Design the bearing on which a pipe cutter's blade carrier turns.

It passes through two aluminium cheeks with 8 mm holes. Their outer seats are 14 mm apart, at the floor of recesses 11 mm wide and 1.5 mm deep. The cheeks are 3.95 mm thick under these seats. Between them turns a 6 mm thick carrier: two hardened side plates of 1.5 mm, also with 8 mm holes, and between these the 2.9 mm blade, which hooks round the bearing with an open seat 8 mm wide. Take the far cheek's seat as datum.

Requirements:
- It goes in from the far side and takes an M5 × 6 screw from the near side, with a 9 mm head and thread lock.
- Tightening that screw must be able to draw the cheeks in and take up the carrier's side play.
- It can be held still while the screw turns.
- It carries up to 7,500 N across its middle when the lever is forced.
- The carrier swings 90° at every cut, in dust and wet.
- 200,000 a year, at low cost.

A headed sleeve with an internal thread does the work of shaft and nut in one piece. It is cold headed from boron steel 23MnB4, which wastes little metal, then drilled, tapped, hardened to 34 HRC and blackened.

The shank is 7.84 mm, which leaves 0.16 mm of play in the 8 mm holes. It ends 13.6 mm from the datum seat, 0.4 mm short of the other one. The screw's head therefore pulls on the cheek and not on the sleeve's end.

The weakest section is at the carrier's middle, where the thread leaves a tube of 7.84 by 5 mm. There the blade bears on a width of only 2.9 mm, so each half of the load acts 0.7 mm from the middle, and each cheek carries it 5.0 mm from the middle. 3,750 N × 4.3 mm = 16.1 N m acts on a section modulus of 39 mm³, which gives about 410 MPa in bending. That is under half of the roughly 900 MPa at which this steel yields.

The 10 mm head fits the recess. It is 2.4 mm high, so it stands 0.9 mm proud, and a 1.2 mm slot in it takes a driver.

The model, in CadQuery:

```python
"""Pivot sleeve."""

from math import radians, tan
import cadquery as cq

PIVOT_D = 8
TAP_DRILL = 4.2
SCREW_D = 5
SLEEVE_HEAD_D, SLEEVE_HEAD_H, SLEEVE_SLOT, SLEEVE_BORE_L, SLEEVE_THREAD_L = 10, 2.4, 1.2, 9.5, 7.5
SLEEVE_SHORT = 0.4  # so that the screw can take up the carrier's side play
SLEEVE_PLAY = 0.16  # in the side plates' punched and hardened holes
COUNTERBORE_FLOOR = 7


def spun(profile):
    return cq.Workplane("XZ").polyline(profile).close().revolve(360, (0, 0, 0), (0, 1, 0))


def sleeve_profile():
    r, head, end = (PIVOT_D - SLEEVE_PLAY) / 2, SLEEVE_HEAD_D / 2, 2 * COUNTERBORE_FLOOR - SLEEVE_SHORT
    return [(0, -SLEEVE_HEAD_H), (head - 0.5, -SLEEVE_HEAD_H), (head, 0.5 - SLEEVE_HEAD_H), (head, 0), (r, 0), (r, end - 0.3), (r - 0.3, end), (0, end)]


end = sleeve_profile()[-1][1]
slot = cq.Workplane("XY", origin=(0, 0, -SLEEVE_HEAD_H)).box(2 * SLEEVE_HEAD_D, SLEEVE_SLOT, 2 * SLEEVE_SLOT)
bore, floor = TAP_DRILL / 2, end - SLEEVE_BORE_L
threaded_bore = spun([(0, end), (SCREW_D / 2, end), (SCREW_D / 2, end - SLEEVE_THREAD_L), (bore, end - SLEEVE_THREAD_L), (bore, floor), (0, floor - bore / tan(radians(59)))])

result = spun(sleeve_profile()).cut(slot).cut(threaded_bore)
```
